Pushrods of 1.3 mm wire hook into this piece, which turns with a servo's output shaft. They pull about 7 mm from the axis; stall torque is 0.39 N m, so one rod can see 54 N.

With z = 0 at the top of the shaft:

- The shaft has a 25-tooth serration, 4.9 mm over the tips and 4.4 mm at the roots, from z = -2.8 to 0. Its end is tapped M2.5, 6 mm deep.
- The screw is M2.5 x 6, with a head 5.0 mm across and 1.7 mm high.
- The case top is at z = -2.3, with an 8.1 mm opening round the shaft. In the opening, a bearing's upper face lies at z = -3.1.

The user must be able to set neutral in steps finer than 5 deg, and take the piece off by hand once the screw is out. Outdoors, 0 to 50 °C, with vibration. 30,000 a year.

A disc lets the pushrod leave in any direction. It carries four straight rows of three 1.4 mm holes, at 7.25 and 8.05 mm radius. One serration step is 14.4 deg, but a quarter turn is 6.25 steps, so changing rows sets neutral in steps of 3.6 deg.

PA6, injection moulded, is tough enough and gives a tight push fit: the socket is 0.05 mm smaller than the shaft. At stall the serration sees 168 N at its mean radius, about 12 MPa on the flanks. The wire presses with 54 / (1.3 x 2.4) = 17 MPa in a hole through the 2.4 mm disc.

The hub is 7.6 mm across and dips into the case opening with 0.25 mm all round, to use the full serration. It stops 0.3 mm above the bearing. The screw head sits in a 1.3 mm deep well and clamps a 0.8 mm web onto the shaft's end. A ring groove round the well thins the thick centre.

The part in FreeCAD (millimetres):

```python
"""Horn. Here z = 0 is the hub's lower end, 2.8 mm below the top of the shaft; SHAFT_TOP_Z and HORN_TOP_Z are heights above the servo's base."""

import FreeCAD as App
import Part
from FreeCAD import Vector
from math import cos, pi, radians, sin

LEAD_IN = 0.3
SPLINE_TEETH, SPLINE_D, SPLINE_ROOT_D, SPLINE_L = 25, 4.9, 4.4, 2.8  # 25T servo spline, 5 mm class
SPLINE_LAND, SPLINE_GRIP, SHAFT_TOP_Z = 0.2, 0.05, 33.7  # the nylon horn is a tight push fit
HORN_D, HORN_T, HORN_TOP_Z, HORN_EDGE_R, HORN_ANGLE = 20.8, 2.4, 35.8, 0.25, 21.6
HORN_ROW_R, HORN_PITCH, HORN_HOLE_D = 7.25, 3.5, 1.4
WELL_D, WELL_DEPTH, RING_D, GROOVE_D, GROOVE_DEPTH = 5.6, 1.3, 7.2, 9, 0.7
HUB_D, HORN_SCREW_HOLE = 7.6, 2.7
HORN_Z = SHAFT_TOP_Z - SPLINE_L


def polar(r, angle):
    return Vector(r * cos(angle), r * sin(angle), 0)


def spline_points(grip=0, turn=0):
    """Corners of the straight-sided 25T serration; SPLINE_LAND is the share of a pitch that tips and roots take."""
    step = 2 * pi / SPLINE_TEETH
    corners = [(SPLINE_D, -SPLINE_LAND / 2), (SPLINE_D, SPLINE_LAND / 2), (SPLINE_ROOT_D, 0.5 - SPLINE_LAND / 2), (SPLINE_ROOT_D, 0.5 + SPLINE_LAND / 2)]
    return [polar((d - grip) / 2, radians(turn) + (k + share) * step) for k in range(SPLINE_TEETH) for d, share in corners]


def half_section(*points):
    """A turned section from (radius, height) corners."""
    corners = [Vector(r, 0, z) for r, z in points]
    return Part.Face(Part.makePolygon(corners + corners[:1]))


def circles(shape):
    return [e for e in shape.Edges if isinstance(e.Curve, Part.Circle)]


top = HORN_TOP_Z - HORN_Z
under, hub_r, hole_r = top - HORN_T, HUB_D / 2, HORN_SCREW_HOLE / 2
horn = half_section((hole_r, 0), (hub_r - 0.05, 0), (hub_r, under), (HORN_D / 2, under), (HORN_D / 2 - 0.03, top), (GROOVE_D / 2, top),
                    (GROOVE_D / 2 - 0.05, top - GROOVE_DEPTH), (RING_D / 2 + 0.05, top - GROOVE_DEPTH), (RING_D / 2, top),
                    (WELL_D / 2, top), (WELL_D / 2 - 0.05, top - WELL_DEPTH), (hole_r, top - WELL_DEPTH)).revolve(Vector(0, 0, 0), Vector(0, 0, 1), 360)
horn = horn.makeFillet(HORN_EDGE_R, [e for e in circles(horn) if abs(e.Curve.Center.z - top) < 0.01
                                     or abs(e.Curve.Radius - GROOVE_D / 2 + 0.05) < 0.01 or abs(e.Curve.Radius - RING_D / 2 - 0.05) < 0.01])
horn = horn.makeFillet(2 * HORN_EDGE_R, [e for e in circles(horn) if abs(e.Curve.Radius - hub_r) < 0.01 and e.Curve.Center.z < top - GROOVE_DEPTH - 0.1])

# 25T socket
points = spline_points(SPLINE_GRIP, -HORN_ANGLE)
socket = Part.Face(Part.makePolygon(points + points[:1])).extrude(Vector(0, 0, SPLINE_L))
horn = horn.cut(socket)
horn = horn.cut(Part.makeCone(SPLINE_D / 2 + 0.15, SPLINE_ROOT_D / 2 - 0.1, LEAD_IN))

holes = []
for angle in (0, 90, 180, 270):
    for y in (-HORN_PITCH, 0, HORN_PITCH):
        hole = Part.makeCylinder(HORN_HOLE_D / 2, HORN_T, Vector(HORN_ROW_R, y, under))
        holes.append(hole.rotated(Vector(0, 0, 0), Vector(0, 0, 1), angle))
horn = horn.cut(holes)

result = horn
Part.show(result)
```
